We need the lower part of a claw finger, the part that goes under a soft toy. Three of them share 450 g, and each also squeezes with about 2.5 N. It must not snag or cut plush.

Measure from the finger's pivot with the claw open, x outward and y up. Your part starts at (45.8, 16.1), pointing 39.7° below level, where it joins for good to the end of a steel arm 7.2 mm high and 3.04 mm thick. Its tip belongs at (83, −96). Nothing may stand further out than x = 100.

To close, the finger turns 43.5° inward about the pivot, and the tip should then reach under the toy, about 6 mm short of the claw's axis, which lies at x = −12. It is seen under bright lights. 18,000 a year.

The shape is a slender curve with a broad end, which bent wire gives with almost no waste. S355 bright wire of 5.9 mm is bent on the wire former, and its end is pressed flat in the same run. The spoon is then trimmed on the mill, its edges are rounded on an abrasive belt, and the finger is welded to its arm before chroming.

From the joint the wire runs nearly straight, turns down through 42.5° on a 59 mm radius, and leans slightly inward at the end. This keeps its outer side at x = 91 mm. When shut, the spoon slopes inward at 40° below level and so lies under the toy.

The spoon's width sets the wire size. Pressed to 2.4 mm, the wire spreads to 11.6 mm, which trims to a round-nosed blade 11.4 mm wide and 37 mm long. The trimming leaves the blade's edges square, and so they would snag and cut plush, which takes a radius of at least 0.5 mm to prevent. They are therefore rounded to 0.6 mm on both faces, all round the spoon and up its ramp to the round wire, before the finger is welded and chromed. Strength is no issue: 4 N at 118 mm gives about 31 MPa at the joint, where the wire overlaps the 3.04 mm arm.

The part in CadQuery (millimetres):

```python
"""Finger. The bent wire with its spoon, where it lies on its arm."""

import math
import cadquery as cq

ROD_D = 5.9
ARM_HEADING = 26.5
ARM_ARCS = ((148, 14), (8.5, -79), (300, -1.2))
SHANK_ARCS = ((300, -6.8), (59, -42.5), (88, -7.5))
SPOON_LENGTH = 37
SPOON_W = 11.4  # as wide as the wire spreads
SPOON_T, SPOON_RAMP = 0.4 * ROD_D, 1.2 * ROD_D  # the pressed end, and the wire's run down to it
SPOON_EDGE = 0.6  # at least 0.5, or the blade snags and cuts plush


def arcs(start, heading, steps):
    """Tangent arcs (radius, turn), one after another. Returns the line, its end and its heading there."""
    line = cq.Workplane("XY").moveTo(*start)
    for radius, turn in steps:
        points = []
        for part in (turn / 2, turn):
            chord = 2 * radius * math.sin(math.radians(abs(part) / 2))
            direction = math.radians(heading + part / 2)
            points.append((start[0] + chord * math.cos(direction), start[1] + chord * math.sin(direction)))
        line = line.threePointArc(*points)
        start, heading = points[1], heading + turn
    return line.wire(), start, heading


def section_plane(point, heading):
    """The plane square to the wire at a point."""
    angle = math.radians(heading)
    return cq.Plane(origin=(point[0], point[1], 0), xDir=(0, 0, 1), normal=(math.cos(angle), math.sin(angle), 0))


ARM_LINE, ARM_END, ARM_END_HEADING = arcs((0, 0), ARM_HEADING, ARM_ARCS)
SHANK_LINE, SHANK_END, SHANK_END_HEADING = arcs(ARM_END, ARM_END_HEADING, SHANK_ARCS)
SPOON_FLARE = math.asin((SPOON_W - ROD_D) / (2 * SPOON_LENGTH - SPOON_W))
SPOON_FOOT = (SPOON_W / 2 * math.cos(SPOON_FLARE), SPOON_LENGTH - SPOON_W / 2 * (1 + math.sin(SPOON_FLARE)))  # where its side meets its nose


def spoon():
    """The wire's end, pressed flat, trimmed to a round-nosed blade and rounded at its edges. It runs along +Z and is thin along Y."""
    across, along = SPOON_FOOT
    root = across - (along - SPOON_RAMP) * math.tan(SPOON_FLARE)  # half the blade's width where the ramp ends
    blade = (
        cq.Workplane("XZ", origin=(0, SPOON_T / 2, 0))
        .moveTo(-across, along)
        .lineTo(-root, SPOON_RAMP)
        .lineTo(root, SPOON_RAMP)
        .lineTo(across, along)
        .threePointArc((0, SPOON_LENGTH), (-across, along))
        .close()
        .extrude(SPOON_T)
        .faces("|Y")
        .edges("not |X")
        .fillet(SPOON_EDGE)
    )
    # the round wire, parted where the ramp's faces start: at the ends of the blade's rounded corners, and once at 0
    side = math.degrees(math.atan2(SPOON_T / 2 - SPOON_EDGE, root))
    flat = math.degrees(math.atan2(SPOON_T / 2, root - SPOON_EDGE / math.cos(SPOON_FLARE)))
    angles = (0, side, flat, 180 - flat, 180 - side, 180 + side, 180 + flat, 360 - flat, 360)
    wire_end = cq.Wire.assembleEdges(
        [cq.Edge.makeCircle(ROD_D / 2, angle1=a, angle2=b) for a, b in zip(angles, angles[1:])]
    )
    ramp = cq.Solid.makeLoft([wire_end, blade.faces("<Z").val().outerWire()], True)  # ramp from the round wire
    return blade.union(cq.Workplane(obj=ramp))


shank = cq.Workplane(section_plane(ARM_END, ARM_END_HEADING)).circle(ROD_D / 2).sweep(SHANK_LINE)
spoon_place = cq.Location(section_plane(SHANK_END, SHANK_END_HEADING))
finger = shank.union(cq.Workplane(obj=spoon().val().moved(spoon_place)))

result = finger
```
